- The swinging body of a robot's wrist, ±140°. It carries the last reducer and a pair of mitre gears.
- Datum: where bend and roll axes cross.
- Far side: a reducer's output, 70 mm across, its face at 43 mm; eight M6 threads on 48 mm, a 6 mm pin 27 mm ahead of the axis, midway between two of them.
- Near side, on a fixed trunnion: bearing 62 x 12 mm from 24 to 36 mm, seal 62 x 8 mm outside it.
- A cross shaft from the far side runs in a 24 x 6 mm bearing, which lies from 30 to 36 mm.
- Front: a reducer with a 70 mm body from 34 mm on, its flange at 62 mm, six M5 screws: four at 44 mm above and below the roll axis and 26 mm to each side, two at 50 mm straight above and below.
- Zero of the bend axis: a 4 mm gauge pin enters the near side, 46 mm ahead of the datum and 42 mm above it.
- It swings in a slot 96 mm wide and 97.5 to 99 mm in radius.
- Peak 175 N m about the bend axis; grease inside; no age-hardening of castings.
- 3,000 a year.

The slot leaves little width, so I take 90 mm and keep 3 mm of air on each side. The shape is a rounded back of 46 mm radius that opens to a flat front for the reducer. I sand-cast it in A356, cored from the near side and the front, and parted in its middle plane.

A 59 mm bore from the near side makes the gear room. Through it come the screws that hold the housing to the bend reducer. They clamp a wall 13 mm thick, from 30 to 43 mm, which also seats the cross shaft's bearing. As-cast A356 yields at 90 MPa, so these screws need a steel ring under their heads.

The trunnion's bearing and seal share one bore, 21 mm deep, with nearly 14 mm of metal between it and the rounded back. Towards the front there is far less: 2.5 mm at the thinnest, between this bore and the front reducer's. A grease inlet in the back is reached when the wrist is bent by 90°.

CAD program (build123d, mm):

```python
"""Wrist housing."""

import math
from collections import namedtuple
from functools import cache
from build123d import *

STOCK = 3
DRAFT = 1.5
LEAD = 0.5
PITCH = {3: 0.5, 4: 0.7, 5: 0.8, 6: 1, 8: 1.25, 10: 1.5, 12: 1.75, 16: 2}
CLEAR = {3: 3.4, 4: 4.5, 5: 5.5, 6: 6.6, 8: 9, 10: 11, 12: 13.5, 16: 18}
PLUG_M = 10
PLUG_PITCH = 1
PLUG_LENGTH = 8
SQUEEZE, BED_WIDE = 0.2, 1.35  # shares of an O-ring's cord
MARK = 4
DRIVE_PIN = 6
DRIVE_PIN_OUT = 9
Ring = namedtuple("Ring", "bore outside wide")
SMALL_BEARING = Ring(12, 24, 6)
TRUNNION_BEARING = Ring(40, 62, 12)
TRUNNION_SEAL = Ring(45, 62, 8)
WRIST_HALF, WRIST_R, WRIST_NOSE, WRIST_WALL, J5_SEAT = 45, 46, 62, 30, 43
J5_CARRIER = 70
J5_CIRCLE = 48
J5_M = 6
J6_CASE = 70
J6_BACK = 34
UP = (0, 0, 1)
FAR = (0, 1, 0)
AFT = (1, 0, 0)
FORE = (-1, 0, 0)
FLIP = Rot(180, 0, 0)


def frame(at, out, x=None):
    """A place whose z points out of the face."""
    return Location(Plane(origin=at, x_dir=x or (FAR if abs(out[0]) > 0.9 else AFT), z_dir=out))


def lift(z):
    return Pos(0, 0, z)


def polar(r, angle):
    return r * math.cos(math.radians(angle)), r * math.sin(math.radians(angle))


def circle_of(place, d, count, start=0):
    return [place * Pos(*polar(d / 2, start + 360 * k / count)) for k in range(count)]


def spots(place, points):
    return [place * Pos(*point) for point in points]


def corners(long, wide):
    return [(long / 2, wide / 2), (-long / 2, wide / 2), (-long / 2, -wide / 2), (long / 2, -wide / 2)]


def seat(bearing):
    """The bore for an outer ring that is pressed in, M6."""
    return bearing.outside - 0.01


def cord_for(bore):
    return 1.5 if bore < 100 else 2


def squeezed(cord):
    return cord * (1 - SQUEEZE)


SIDE = frame((0, 0, 0), FAR)  # along the bend axis
NOSE = frame((0, 0, 0), FORE, UP)  # along the roll axis


def outline(circles):
    """The face inside a band laid anticlockwise round circles (u, v, r)."""
    pairs = list(zip(circles, [*circles[1:], circles[0]]))
    normals = [math.degrees(math.atan2(b[1] - a[1], b[0] - a[0]) - math.acos((a[2] - b[2]) / math.dist(a[:2], b[:2]))) for a, b in pairs]
    edges = []
    for k, (a, b) in enumerate(pairs):
        sweep_angle = (normals[k] - normals[k - 1]) % 360
        arc = [Vector(a[:2]) + Vector(polar(a[2], normals[k - 1] + sweep_angle * t)) for t in (0, 0.5, 1)]
        edges += [Edge.make_three_point_arc(*arc), Edge.make_line(arc[2], Vector(b[:2]) + Vector(polar(b[2], normals[k])))]
    return Face(Wire(edges))


def rounded_box(u0, u1, v0, v1, r):
    return [(u1 - r, v1 - r, r), (u0 + r, v1 - r, r), (u0 + r, v0 + r, r), (u1 - r, v0 + r, r)]


def lofted(rows, plane=Plane.XY, ruled=False):
    with BuildPart() as body:
        loft([plane.offset(row[0]) * outline(row[1:]) for row in rows], ruled=ruled)
    return body.part


def drafted(circles, start, end, plane=Plane.XY, draft=DRAFT):
    """An outline that narrows by its draft from one level to the other."""
    less = abs(end - start) * math.tan(math.radians(draft))
    return lofted([(start, *circles), (end, *((u, v, r - less) for u, v, r in circles))], plane, ruled=True)


def revolved(points, radii=()):
    """A profile (r, z) turned about z; radii are (number of the corner, radius)."""
    with BuildPart() as body:
        with BuildSketch(Plane.XZ) as section:
            with BuildLine():
                Polyline(*points, close=True)
            make_face()
            for corner, radius in radii:
                fillet(section.vertices().sort_by_distance(points[corner])[0], radius)
        revolve(axis=Axis.Z)
    return body.part


def shell_of(skin, room):
    with BuildPart() as shell:
        add(skin)
        add(room, mode=Mode.SUBTRACT)
    return shell.part


Cut = namedtuple("Cut", "kind places size low high more", defaults=[None])  # from low to high along each place's z


def bored(place, d, deep, fit=True):
    """A bore under a face; one that fits has a lead-in."""
    return [Cut("seat" if fit else "bore", [place], d, -deep, 0)]


def o_ring_bed(place, bore):
    """A step in a face, in which the mating face squeezes an O-ring of that bore."""
    return bored(place, round(bore + 2 * BED_WIDE * cord_for(bore), 1), squeezed(cord_for(bore)), False)


def sealed_seat(place, d, deep):
    bed = squeezed(cord_for(d))
    return o_ring_bed(place, d) + bored(place * lift(-bed), d, deep - bed)


def pocket(place, circles, low, high):
    return [Cut("pocket", [place], circles, low, high)]


def drilled(places, d, deep):
    return [Cut("drill", places, d, -deep, 0)]


def reamed(places, d, deep):
    return [Cut("ream", places, d, -deep, 0)]


def tapped(places, m, deep, pitch=None):
    return [Cut("tap", places, m, -deep, 0, pitch or PITCH[m])]


def spot_faced(places, d, high):
    return [Cut("sink", places, d, 0, high)]


def grease_way(place, long):
    return tapped([place], PLUG_M, PLUG_LENGTH + 2, PLUG_PITCH) + drilled([place], 8, long)


def plug_hole(place, long):
    return spot_faced([place], 18, 16) + grease_way(place, long)


def pin_hole(face):
    """In the part that comes onto the face."""
    return reamed([face * FLIP], DRIVE_PIN + 0.02, DRIVE_PIN_OUT + 0.5)


def core_hole(cut):
    """Diameter and end of the drilled hole under a thread or a reamed hole."""
    if cut.kind == "tap":
        return round(cut.size - cut.more, 2), cut.low - 2 * cut.more
    return (round(cut.size - 0.2, 1), cut.low - 1) if cut.kind == "ream" else (cut.size, cut.low)


def cutter(cut):
    if cut.kind == "pocket":
        return Solid.extrude(lift(cut.low) * outline(cut.size), (0, 0, cut.high - cut.low))
    r = cut.size / 2
    if cut.kind == "seat":
        return revolved([(0, cut.low), (r, cut.low), (r, -LEAD), (r + LEAD, 0), (0, 0)])
    if cut.kind in ("face", "bore", "fit", "sink"):
        return revolved([(0, cut.low), (r, cut.low), (r, cut.high), (0, cut.high)])
    d, end = core_hole(cut)
    step = [(d / 2, cut.low), (r, cut.low)] if d < cut.size else []
    return revolved([(0, end - d / 2 * math.tan(math.radians(20))), (d / 2, end), *step, (r, 0), (0, 0)])


J5_MARK = -46, 42
J5_CARRIER_HOLES = circle_of(lift(0), J5_CIRCLE, 8, 22.5)
J6_CASE_HOLES = [*corners(88, 52), (-50, 0), (50, 0)]
J5_PIN = Pos(-27, 0, J5_SEAT) * FLIP
WRIST_NEAR, WRIST_FAR, WRIST_FRONT = SIDE * lift(-WRIST_HALF) * FLIP, SIDE * lift(WRIST_HALF), NOSE * lift(WRIST_NOSE)
WRIST_SIDE = rounded_box(-90, 70, -85, 85, 42)
MITRE_ROOM, MITRE_INLET, BEARING_SUNK = 59, frame((WRIST_R - 2, 10, 0), AFT), TRUNNION_SEAL.wide + 1
WRIST_HOUSING_CUTS = (pocket(WRIST_FAR, WRIST_SIDE, 0, STOCK) + bored(WRIST_FAR, J5_CARRIER, WRIST_HALF - J5_SEAT) + drilled([SIDE * lift(J5_SEAT) * at for at in J5_CARRIER_HOLES], CLEAR[J5_M], 17) + pin_hole(SIDE * J5_PIN)
                      + pocket(WRIST_NEAR, WRIST_SIDE, 0, STOCK) + bored(WRIST_NEAR, MITRE_ROOM, WRIST_HALF + WRIST_WALL, False) + bored(WRIST_NEAR, seat(TRUNNION_BEARING), BEARING_SUNK + TRUNNION_BEARING.wide) + reamed([WRIST_NEAR * Pos(*J5_MARK)], MARK, 6)
                      + drilled([SIDE * lift(WRIST_WALL) * FLIP], 19, 14) + bored(SIDE * lift(WRIST_WALL) * FLIP, seat(SMALL_BEARING), SMALL_BEARING.wide)
                      + pocket(WRIST_FRONT, rounded_box(-85, 85, -70, 70, 42), 0, 2 * STOCK) + sealed_seat(WRIST_FRONT, J6_CASE, WRIST_NOSE - J6_BACK + 0.5) + bored(NOSE * lift(J6_BACK), 38, 14, False)
                      + tapped(spots(WRIST_FRONT, J6_CASE_HOLES), 5, 12) + plug_hole(MITRE_INLET, 17))


@cache
def wrist_housing_forms():
    cheek = [(0, 0, WRIST_R), (4 - WRIST_NOSE, 56, 8), (4 - WRIST_NOSE, -56, 8)]
    with BuildPart() as housing:
        add([drafted(cheek, 0, way * (WRIST_HALF + STOCK), Plane(SIDE)) for way in (-1, 1)])
    with BuildPart() as room:
        add(SIDE * revolved([(0, -WRIST_HALF - 25), (25, -WRIST_HALF - 25), (26.5, 0), (25.5, WRIST_WALL - STOCK), (0, WRIST_WALL - STOCK)], [(3, 3)]))
        add(NOSE * revolved([(0, 0), (16, 0), (16, J6_BACK + STOCK), (J6_CASE / 2 - STOCK, J6_BACK + STOCK), (J6_CASE / 2 - STOCK, WRIST_NOSE + 34), (0, WRIST_NOSE + 34)], [(3, 3)]))
    return housing.part, room.part


blank = shell_of(*wrist_housing_forms())
cuts = WRIST_HOUSING_CUTS

with BuildPart() as part:
    add(blank)
    add([place * tool for cut, tool in zip(cuts, map(cutter, cuts)) for place in cut.places], mode=Mode.SUBTRACT)

result = part.part
```
